A servo motor needs a ring that lines up its front shield with its wound stack and houses the winding's front end, 6,000 a year. From the shield's rear face (z = 0, z rearward, x right and y up seen from the rear), the shield has a 78 bore 12 deep and M5 screws at (41, -24), repeated every 90 degrees; the stack, a 96 cross with lobes 59 wide, starts at z = 21.5, with M5 bolts at (41, 24), repeated likewise, and 3 mm pins standing 5 proud at (44, -12) and (-44, 12). The insulated winding end, 81 across, stands 8.7 out of the stack and its 75 board 10.3, live copper needs 3 of air, an M12 x 1.5 connector enters from above at z = 10.8, a 50 rotor passes through, an M4 earth screw must be reachable from the front, and the joint carries about 20 N m bending, from belt and weight, and 7.5 N m torque.

The ring is a die casting in A380, because the lobed outline, bolt pockets and stepped bore come out of the die, which leaves the fits, joint faces and holes to be cut.

- A turned register of 77.96, 5 long, enters the 78 bore with 0.04 play.
- The two pin holes are drilled true to that register, since the pins centre the stack.
- The shield's screws get 12.5 of M5 thread, which is 2.5 diameters.
- The stack's bolt heads sit in pockets, 10 ahead of the stack face, so they stay behind the front joint.
- The bore is 83 round the winding end, then narrows in a cone to 77.5. That clears the 81 insulator by at least 0.8 and keeps the metal over 3 from live copper.
- In the register it is 73, which leaves a wall of 2.5. A boss there takes the earth screw from the front and still lets the rotor by.

The part in CadQuery (millimetres):

```python
"""Front ring. Its faces meet front shield and stack metal to metal, on flange sealant.

z counts from the motor's mounting face, 53.5 ahead of the shield's rear face; x and y are the brief's.
"""

import math
import cadquery as cq

SHAFT_HEIGHT = 48
DRAFT, CORE_DRAFT = 0.6, 1.2  # degrees, on the outside and on cores
STOCK = 0.5  # left on cast faces that are machined
LEAD_IN = 0.5
CLEAR = {3: 3.4, 4: 4.5, 5: 5.5}  # clearance holes
TAP_DRILL = {3: 2.5, 4: 3.3, 5: 4.2, 6: 5.0, 12: 10.5, 16: 14.5}
HALF = SHAFT_HEIGHT
TIE_OUT, TIE_SIDE = 41, 24  # place of a tie screw in its lobe
TIE_CORE_D = 7
BAY_OUT = 44.2
LOBE = 29.5
COVE_R = 7
PANEL = 18.5
STRIP_DEPTH = 0.8  # the sunk strips on three sides
RING_Z, BOLT_SEAT, STACK_Z, REAR_Z = 53.5, 65, 75, 135
BORE_D = 83  # room for the end windings
REGISTER_D = 78
REGISTER_L = 5
REGISTER_PLAY = 0.04
NOSE_BORE_D, NOSE_BORE_END, RING_BORE_D, RING_THREAD_END = 73, 56, 77.5, 66
RING_STEP, RING_STEP_L = 63.5, 2.5  # the bore widens in a cone, which stays over 3 clear of the coils' heads
BOLT_POCKET_R = 4.7
LEAD_Z = 64.3  # the motor's connector enters here, from above
MOTOR_EARTH_R, MOTOR_EARTH_ANGLE = 31.5, 165  # the earth screw in the front ring
PIN_D, PIN_L, PIN_AT = 3, 35, [(44, -12), (-44, 12)]  # each pin reaches to the middle of the stack, earths the sheets it passes, and stands 5 proud
STACK_L = REAR_Z - STACK_Z
EARTH_BOSS_R = 4.3


def slope(angle):
    return math.tan(math.radians(angle))


def polar(radius, angle):
    return radius * math.cos(math.radians(angle)), radius * math.sin(math.radians(angle))


def pinwheel(x, y):
    return [(x, y), (-y, x), (-x, -y), (y, -x)]


FLANGE_SCREWS = pinwheel(TIE_OUT, -TIE_SIDE)
STATOR_BOLTS = pinwheel(TIE_OUT, TIE_SIDE)
MOTOR_EARTH_AT = polar(MOTOR_EARTH_R, MOTOR_EARTH_ANGLE)
PIN_DEPTH = PIN_L - STACK_L / 2 + 0.5
Y = cq.Vector(0, 1, 0)
Z = cq.Vector(0, 0, 1)
FRONT_RING_HOLES = [
    *[((x, y, RING_Z), Z, 5, RING_THREAD_END - RING_Z + 3.5, RING_THREAD_END - RING_Z + 2) for x, y in FLANGE_SCREWS],
    *[((x, y, STACK_Z), -Z, CLEAR[5], STACK_Z - BOLT_SEAT + 1, 0) for x, y in STATOR_BOLTS],
    *[((x, y, STACK_Z), -Z, PIN_D, PIN_DEPTH, 0) for x, y in PIN_AT],
    ((0, HALF, LEAD_Z), -Y, 12, 15, 13),
    ((*MOTOR_EARTH_AT, RING_Z - REGISTER_L), Z, 4, 11, 9.5),
]


def drafted(sketch, start, end, angle=DRAFT):
    """The sketch at start, drawn to end along z and narrowing by the draft angle."""
    return cq.Workplane("XY", origin=(0, 0, start)).placeSketch(sketch).extrude(end - start, taper=angle)


def posts(places, radius, start, end, angle=CORE_DRAFT):
    """Round bosses or core pins: of that radius at their tip, end, and thicker by the draft at their root, start."""
    length = abs(end - start)
    root = radius + length * slope(angle)
    way = cq.Vector(0, 0, 1 if end > start else -1)
    return cq.Workplane("XY").newObject(
        [cq.Solid.makeCone(root, radius, length, cq.Vector(x, y, start), way) for x, y in places]
    )


def pins(places, drill, start, end):
    """Core pins that leave a skin for a drill of that size."""
    return posts(places, drill / 2 - 0.2 - abs(end - start) * slope(CORE_DRAFT), start, end)


def drilled(holes):
    """What drill and tap take out; a thread is plain at its major diameter."""
    cuts = []
    for mouth, way, d, depth, tapped in holes:
        r = (TAP_DRILL[d] if tapped else d) / 2
        thread = [(d / 2, -1), (d / 2, tapped), (r, tapped)] if tapped else [(r, -1)]
        cut = turned([(0, -1), *thread, (r, depth), (0, depth + r * slope(31))])
        cuts.append(cut.val().moved(cq.Plane(mouth, (1, 0, 0), way).location))
    return cq.Workplane("XY").newObject(cuts)


def turned(profile):
    """A solid of revolution about Z from its (radius, z) corners."""
    return cq.Workplane("XZ").polyline(profile).close().revolve(360, (0, 0, 0), (0, 1, 0))


def body_outline():
    """The cross of four lobes."""
    return (
        cq.Sketch()
        .rect(2 * HALF, 2 * LOBE)
        .rect(2 * LOBE, 2 * HALF)
        .clean()
        .vertices("not(<X or >X or <Y or >Y)")
        .fillet(COVE_R)
        .reset()
        .vertices("<X or >X or <Y or >Y")
        .fillet(1.2)
    )


def strips(sides, start, end, spill=0):
    """The shallow sunk strips on the sides, by their turn from +x, open at start; spill runs each on into a pocket beside it."""
    strip = cq.Sketch().push([(HALF - STRIP_DEPTH + 3, spill / 2)]).rect(6, 2 * PANEL + spill)
    return around(drafted(strip, start, end, CORE_DRAFT), sides)


def around(tool, turns=(0, 90, 180, 270)):
    """Copies of the tool, turned about Z."""
    return cq.Workplane("XY").newObject(
        [solid.rotate(cq.Vector(0, 0, 0), Z, turn) for turn in turns for solid in tool.solids().vals()]
    )


def front_ring_casting():
    start, end, nose = RING_Z - STOCK, STACK_Z + STOCK, RING_Z - REGISTER_L - STOCK
    bore = turned([(0, NOSE_BORE_END), (RING_BORE_D / 2 - 1.2, NOSE_BORE_END), (RING_BORE_D / 2 - 0.2, NOSE_BORE_END + 1), (RING_BORE_D / 2, RING_STEP),
                   (BORE_D / 2 - 0.2, RING_STEP + RING_STEP_L), (BORE_D / 2 - 0.2, end), (0, end)]
                  if False else
                  [(0, NOSE_BORE_END), (RING_BORE_D / 2 - 1.2, NOSE_BORE_END), (RING_BORE_D / 2 - 0.2, NOSE_BORE_END + 1), (RING_BORE_D / 2, RING_STEP),
                   (BORE_D / 2 - 0.2, RING_STEP + RING_STEP_L), (BORE_D / 2, end), (0, end)])
    mouth = (  # round the boss of the earth screw
        cq.Sketch()
        .circle(NOSE_BORE_D / 2)
        .push([polar(MOTOR_EARTH_R + 5, MOTOR_EARTH_ANGLE)])
        .slot(10, 2 * EARTH_BOSS_R, MOTOR_EARTH_ANGLE, mode="s")
        .reset()
        .vertices(cq.selectors.DirectionMinMaxSelector(cq.Vector(*polar(1, MOTOR_EARTH_ANGLE), 0), True))
        .fillet(1.5)
    )
    pocket = (  # for the head of a stator bolt
        cq.Sketch()
        .push([(TIE_OUT - BOLT_POCKET_R + 10, TIE_SIDE - BOLT_POCKET_R + 10)])
        .rect(20, 20)
        .reset()
        .vertices()
        .fillet(BOLT_POCKET_R)
    )
    lightening = (
        cq.Sketch()
        .push([(BAY_OUT - 2, -13), (BAY_OUT - 2, 13)])
        .rect(4, 6)
        .reset()
        .vertices()
        .fillet(1.5)
    )
    return (
        drafted(body_outline(), end, start)
        .union(posts([(0, 0)], REGISTER_D / 2 + STOCK, start, nose))
        .cut(bore)
        .cut(drafted(mouth, NOSE_BORE_END, nose, CORE_DRAFT))
        .cut(strips((0, 180, 270), start, BOLT_SEAT, 3))
        .cut(around(drafted(pocket, start, BOLT_SEAT, CORE_DRAFT)))
        .cut(around(drafted(lightening, start, BOLT_SEAT - 1, 1.5)))
        .cut(pins(FLANGE_SCREWS, TAP_DRILL[5], start, RING_THREAD_END))
        .cut(posts(FLANGE_SCREWS, TIE_CORE_D / 2 - 0.2, end, RING_THREAD_END))
        .cut(pins(STATOR_BOLTS, CLEAR[5], end, BOLT_SEAT))
    )


register, nose = (REGISTER_D - REGISTER_PLAY) / 2, RING_Z - REGISTER_L
ring = (
    front_ring_casting()
    .cut(turned([(0, nose - 2), (70, nose - 2), (70, RING_Z), (register, RING_Z), (register, nose + LEAD_IN), (register - LEAD_IN, nose), (0, nose)]))
    .cut(cq.Workplane("XY", origin=(0, 0, STACK_Z)).rect(120, 120).extrude(2))
    .cut(drilled(FRONT_RING_HOLES))
)

result = ring
```
